The robot's bonnet needs a raised cover that holds its forward sensors. One for each robot, 120 a year, outdoors in sun and rain.

It is pushed up from inside through an opening in a 3 mm plastic shell. Datum: the opening's front corner, about 11 mm below the shell's outer face. The shell climbs toward the back: at the middle of the opening's back edge its outer face is about 85 mm above the datum. In plan, seen along the way in which the cap is pushed up, which leans back from the vertical by 1.6°, the opening's corners lie, back and to each side, at 0/0, 27/172, 76/262, 152/284 and 134/0 mm. They are rounded by 200, 300, 60, 34 and 900 mm.

Four ultrasonic sensors, 19 mm in diameter, look out square to the surface, 31 mm above the datum and 140 and 228 mm to each side. An infrared receiver on the centre line looks out through three round noses of 7.4, 4.4 and 7.4 mm, one above the other at 8 mm pitch, the middle one 29 mm up. A tapping screw of 3.5 mm holds its bracket from above, 89 mm behind the datum. The only load is a hand leaning on it.

A wide, shallow cap at 120 a year suits vacuum forming: one plug, and a sheet of 5 mm ASA, which stands sun and rain and thins to about 3 mm as it is drawn. The openings are routed afterwards.

Its sides lean by 1.6°. That releases it from the plug, and it also makes the cap a wedge that tightens in the opening as it is pushed up from inside, with a thin line of adhesive round it. So slim a wedge can't set the cap's height, though: the plug shapes only the inside, and 0.1 mm of wall moves the cap by 3.6 mm. So I measure the wall of a first cap, correct the plug's sides to leave a gap of about 0.3 mm, and hold each cap at its height in a jig while a gap-filling adhesive sets. A hand presses the cap down, out of the wedge, and the adhesive alone carries it: 500 N on about 1,250 x 3 mm is 0.13 MPa, which is little.

The top is bowed both ways, at 435 mm radius from back to front and 1,200 mm across, so that a thin sheet is stiff under a hand and sheds water. The upper edge has a 6 mm outer radius.

The 19 mm ports are cut square to the local surface, so each sensor looks straight out. For the receiver I drill three holes of 8, 5 and 8 mm, one above the other at 8 mm pitch. They need only a drill and leave 1.5 mm of skin between them.

The model, in FreeCAD:

```python
"""Sensor band. X forward, Y left, Z up, from the ground midway between the robot's wheels; the brief's datum is at (448, 0, 406)."""

import math
import FreeCAD as App
import Part
from FreeCAD import Vector

WALL = 3
TAPER = 1.6
BAND, BAND_R = [(448, 0), (421, 172), (372, 262), (295, 284), (312, 0)], (200, 300, 60, 34, 900)  # corners of its left half, and their radii
BAND_FOOT, BAND_CROWN, BAND_ARC, BAND_BOW = 406, (250, 501), 435, 1200
PORT_Z, PORT_Y, PORT_D, BAND_SCREW_X = 437, (140, 228), 19, 359
DOCK_WINDOWS = [(427, 8), (435, 5), (443, 8)]
UP = Vector(0, 0, 1)


def rods(places, d, length, proud=0):
    """Round bars that start proud above each place and run down its axis: holes to subtract, or bosses to add."""
    return [Part.makeCylinder(d / 2, length + proud, point - normal * length, normal) for point, normal in places]


def whole(half):
    """A left half outline, closed by its mirror image."""
    return [*half, *((x, -y) for x, y in half[-2:0:-1])]


def slope(degrees):
    return math.tan(math.radians(degrees))


def spot(solid, start, way):
    """The point where a line from outside first meets a skin, and the outward normal there."""
    inside = Part.makeLine(start, start + way * 900).common(solid)
    point = min((v.Point for v in inside.Vertexes), key=lambda p: p.distanceToPoint(start))
    face = min(solid.Faces, key=lambda f: f.distToShape(Part.Vertex(point))[0])
    normal = face.normalAt(*face.Surface.parameter(point))
    return point, normal if normal.dot(way) < 0 else normal * -1


def both(place):
    """A place on the left, and its twin on the right."""
    p, n = place
    return [place, (Vector(p.x, -p.y, p.z), Vector(n.x, -n.y, n.z))]


# faces up and rises toward the nose
BAND_PLANE = App.Placement(Vector(BAND[0][0], 0, BAND_FOOT), App.Rotation(Vector(0, 1, 0), -TAPER))


def band_outline(grow, high):
    """The band's plan, grown and lifted, in the frame of its foot."""
    corners = [Vector(x - BAND[0][0], y, high) for x, y in whole(BAND)]
    radii = (*BAND_R, *BAND_R[-2:0:-1])
    arcs = []
    for k, corner in enumerate(corners):
        before = (corner - corners[k - 1]).normalize()
        after = (corners[(k + 1) % len(corners)] - corner).normalize()
        r = math.copysign(radii[k], before.cross(after).z)  # negative in a hollow corner
        out_1, out_2 = before.cross(UP), after.cross(UP)
        middle = (out_1 + out_2).normalize()
        center = corner - middle * (r / middle.dot(out_1))
        arcs.append([center + out * (r + grow) for out in (out_1, middle, out_2)])
    edges = []
    for k, arc in enumerate(arcs):
        edges.append(Part.Arc(*arc).toShape())
        edges.append(Part.makeLine(arc[2], arcs[(k + 1) % len(arcs)][0]))
    return Part.Wire(edges)


def band_skin(wall=0):
    """A cap whose top is bowed both ways."""
    sides = Part.makeLoft([band_outline(-wall - high * slope(TAPER), high) for high in (2 - wall, 110)], True, True)
    sides.Placement = BAND_PLANE

    x, z = BAND_CROWN
    start = Vector(x, 0, z - BAND_BOW)
    center = start + Vector(0, 0, BAND_BOW - BAND_ARC)
    r = BAND_ARC - wall
    front, middle = [center + Vector(r * math.cos(math.radians(a)), 0, r * math.sin(math.radians(a))) for a in (55, 72.5)]
    top = center + Vector(0, 0, r)
    low = start.z + BAND_BOW - 180
    rest = Part.makePolygon([top, Vector(x, 0, low), Vector(front.x, 0, low), front])
    profile = Part.Face(Part.Wire([Part.Arc(front, middle, top).toShape(), *rest.Edges]))
    crown = profile.revolve(start, Vector(-1, 0, 0), 40)
    crown.rotate(start, Vector(1, 0, 0), 20)

    band = sides.common(crown)
    bowed = [f for f in band.Faces if isinstance(f.Surface, Part.Toroid)][0]
    return band.makeFillet(2 * WALL - wall, bowed.Edges)


BAND_SKIN = band_skin()
BAND_PORTS = [p for y in PORT_Y for p in both(spot(BAND_SKIN, Vector(900, y, PORT_Z), Vector(-1, 0, 0)))]
BAND_SCREW = spot(BAND_SKIN, Vector(BAND_SCREW_X, 0, 900), Vector(0, 0, -1))


def drilled(holes):
    return [rod for places, d in holes for rod in rods(places, d, WALL + 4, 4)]


DOCK_POINT, DOCK_NORMAL = spot(BAND_SKIN, Vector(900, 0, DOCK_WINDOWS[1][0]), Vector(-1, 0, 0))
DOCK_UP = DOCK_NORMAL.cross(UP.cross(DOCK_NORMAL)).normalize()
BAND_HOLES = [
    (BAND_PORTS, PORT_D),
    ([BAND_SCREW], 4),
    *(([(DOCK_POINT + DOCK_UP * (z - DOCK_WINDOWS[1][0]), DOCK_NORMAL)], d) for z, d in DOCK_WINDOWS),
]


def make_sensor_band():
    band = BAND_SKIN.cut(band_skin(WALL))
    return band.cut(drilled(BAND_HOLES))


result = make_sensor_band()
Part.show(result)
```
